- Covers the battery and controller bay of a small truck, and backs up a thin plastic load deck lying on it.
- Datum: x from the rear axle, y from the centre line.
- Rests on two side frames, y 294 to 306 on each side, x 530 to 1,130, with M6 threads in their top edges at x 640 and 1,090, y ±300.
- The deck has M6 screws at x 560 and 1,195, y ±255, and nothing may stand above the lid's face.
- A fixed collar round the mast passes through: front face at x 596, sides at y ±209, rounded corners.
- The deck's own wall hangs down round this collar, between it and the lid. With the fillet at its top it reaches y ±224 and x 612.
- Room inside the deck's skirt: x up to 1,275, y ±355.
- Load: 1,500 N of goods, or a 1,300 N person stepping on the middle.
- Must come off for service. Quantity: 600 a year.

A foot in the middle is worse than spread goods. Over the 588 mm between the frames, 1,300 N gives 191 N·m. If a 300 mm strip shares it, 6 mm plate sees 191,000 / 1,800 = 106 MPa, well inside S235's 235.

The outline is laser-cut: 710 × 644 mm, with a notch in the rear edge that clears the mast collar by 17 mm at the sides and 20 mm in front. The deck's wall hangs in this gap, and leaves 2 mm to the lid at the sides and 4 mm in front. The two ears beside the notch carry the rear deck screws. Large front corners of 100 mm radius follow the deck's skirt.

Four countersunk M6 screws hold the lid to the frames, so the deck lies flat over their heads. The deck's own four screws go into threads tapped in the lid. That keeps nuts out of the bay, and deck and lid come off one after the other from above.

The part in FreeCAD (millimetres):

```python
"""Lid."""

import FreeCAD as App
import Part
from FreeCAD import Vector

SIDES = (-1, 1)  # right, left
CLEARANCE = {4: 4.5, 5: 5.5, 6: 6.6, 8: 9, 10: 11, 12: 13.5}
PLATE = 12
RAIL_Y = 294
BULKHEADS = (245, 596, 908)
LID_Z = 351
LID_X = 530
LID_T = 6
COLLAR_HALF = 209

LID_SCREWS = [(x, s * (RAIL_Y + PLATE / 2)) for s in SIDES for x in (640, 1090)]
DECK_SCREWS = [(x, s * 255) for s in SIDES for x in (560, 1195)]


def both_sides(points):
    """The corners of one half, then those of its mirror image about the x axis."""
    return points + [(x, -y) for x, y in reversed(points)]


def upright_edges(shape, x):
    """The vertical edges of a shape that stand at x."""
    return [
        e
        for e in shape.Edges
        if all(abs(v.X - x) < 1e-6 for v in e.Vertexes)
        and abs(e.Vertexes[0].Z - e.Vertexes[-1].Z) > 1e-6
    ]


corners = [
    Vector(x, y, LID_Z)
    for x, y in both_sides([(BULKHEADS[1] + 20, COLLAR_HALF + 17), (LID_X, COLLAR_HALF + 17), (LID_X, 322), (1240, 322)])
]
lid = Part.Face(Part.makePolygon(corners + corners[:1])).extrude(Vector(0, 0, LID_T))
lid = lid.makeFillet(55, upright_edges(lid, BULKHEADS[1] + 20))
lid = lid.makeFillet(10, upright_edges(lid, LID_X))
lid = lid.makeFillet(100, upright_edges(lid, 1240))

# For screws to ISO 10642.
head_radius = 1.12 * 6
for x, y in LID_SCREWS:
    lid = lid.cut(Part.makeCylinder(CLEARANCE[6] / 2, LID_T, Vector(x, y, LID_Z)))
    lid = lid.cut(Part.makeCone(0, head_radius, head_radius, Vector(x, y, LID_Z + LID_T - head_radius)))
for x, y in DECK_SCREWS:
    lid = lid.cut(Part.makeCylinder(6 / 2, LID_T, Vector(x, y, LID_Z)))

result = lid
Part.show(result)
```
